A reception robot's hub motor has a fixed axle, held in a slot that is open at the bottom of a swinging arm. This part closes the slot and stops the axle from turning. Datum: the axle's centre.

- Axle: 16 mm, with a flat facing down, 6.5 mm below the centre and 9.3 mm wide.
- Arm: 19 mm wide aluminium. Its underside lies 5 mm below the centre, with M6 threads, 14 mm deep, 17 mm ahead of and behind the axle.
- The motor's brake housing begins 12 mm to one side of the arm's middle.
- The floor is 70 mm below the centre; keep at least 40 mm clear.
- The motor reacts with up to 8 N m, in both directions.
- Indoor use, with some damp from floor cleaning.
- 240 a year.

The axle tries to roll over the edge of its flat, 4.65 mm from the centre. Holding 8 N m there takes 8 / 0.00465 = 1.7 kN, so the clamp must press on the flat and nowhere else. The flat stands 1.5 mm lower than the arm's underside, and a plain straight bar therefore bears on the axle and leaves a gap at the arm.

Flat bar of S235, 19.05 × 12.7 mm, matches the arm's width and stays clear of the brake housing. It is sawn to 52 mm, which leaves 9 mm from each hole's centre to the end. Two 6.6 mm holes, 34 mm apart, are the only other cuts.

In bending, 860 N × 17 mm / (19.05 × 12.7² / 6) = 29 MPa, so the screws can be drawn far tighter than the torque needs. Its lower face stays 51 mm above the floor. Tumbling takes off the saw burrs, and zinc plating resists the damp.

The part in OpenSCAD (millimetres):

```openscad
// Axle clamp. The origin is the middle of its lower face, 19.2 mm below the axle's centre; z points up and x along the axle.

$fn = 96;

SIDES = [-1, 1];  // the robot faces -y: ahead of the axle, then behind it
CLEAR_M6 = 6.6;  // clearance hole for an M6 screw
ROCKER_W = 19.05;
CLAMP_Y = 17;
CLAMP_T = 12.7;
CLAMP_L = 52;
eps = 0.01;

difference() {
    translate([-ROCKER_W / 2, -CLAMP_L / 2, 0])
        cube([ROCKER_W, CLAMP_L, CLAMP_T]);
    for (side = SIDES)
        translate([0, side * CLAMP_Y, -eps])
            cylinder(d = CLEAR_M6, h = CLAMP_T + 2 * eps);
}
```
